On top of the robot base, customers plug their own cables into sockets that lie below a 104 x 86 mm opening in a metal plate. We want a lid over it. The lid rests on that plate, inside a 134 x 100 mm cut-out of the plastic cover, whose surface is 8 mm above the plate. Nothing may rise above that surface, screw heads included, because the customer's own floor comes 1 mm over it.

Two M4 threads are in the plate, 59 mm to the left and right of the opening's middle. Up to three cables of 7 mm must come up at the rear with the lid closed, through a hole in the customer's floor. It may be leaned on by hand, say with 100 N. We build 200 bases a year, one lid each.

An M4 button head is 2.2 mm high, so below the 8 mm surface a lid can be at most 5.8 mm thick. I take 5 mm ABS sheet: the heads then end 0.8 mm under the surface. It is cut on a router, not by laser, which melts and chars ABS this thick and drives off hydrogen cyanide; a 6 mm cutter gets into the notch's 5 mm corners. A flat cut part needs no tool, which suits 200 a year.

The outline is 132 x 98 mm with 8 mm corners, so the gap to the cover is 1 mm all round. The lid overlaps the opening by 14 mm at the left and right, where the screws go through 4.5 mm holes, and by 6 mm at front and rear.

The cables leave through a notch in the rear edge, 24 mm wide and 16 mm deep. Of its depth, 10 mm lie over the opening, so three 7 mm cables pass side by side. A hand's 100 N over the 86 mm span gives about 5 MPa, little for ABS.

The part in CadQuery (millimetres):

```python
"""Plug lid."""

import cadquery as cq


def two(x, about=(0, 0)):
    return [(about[0] + i * x, about[1]) for i in (1, -1)]


CLEAR = {3: 3.4, 4: 4.5, 5: 5.5, 6: 6.6, 8: 9}  # ISO 273 clearance holes
LUG_T = 5
CORNER_R = 8
PLUG_WAY_AT = (0, 17)
PLUG_LID, PLUG_LID_NOTCH = (132, 98), (24, 16)
PLUG_LID_HOLES = two(59, PLUG_WAY_AT)


def shifted(points, by):
    return [(x + by[0], y + by[1]) for x, y in points]


notch = (
    cq.Workplane("XY")
    .center(0, PLUG_LID[1] / 2)
    .rect(PLUG_LID_NOTCH[0], 2 * PLUG_LID_NOTCH[1])
    .extrude(LUG_T)
    .edges("|Z")
    .fillet(5)
)

lid = (
    cq.Workplane("XY")
    .rect(*PLUG_LID)
    .extrude(LUG_T)
    .edges("|Z")
    .fillet(CORNER_R)
    .cut(notch)
    .faces(">Z")
    .workplane(origin=(0, 0, LUG_T))
    .pushPoints(shifted(PLUG_LID_HOLES, (0, -PLUG_WAY_AT[1])))
    .hole(CLEAR[4])
)

result = lid
```
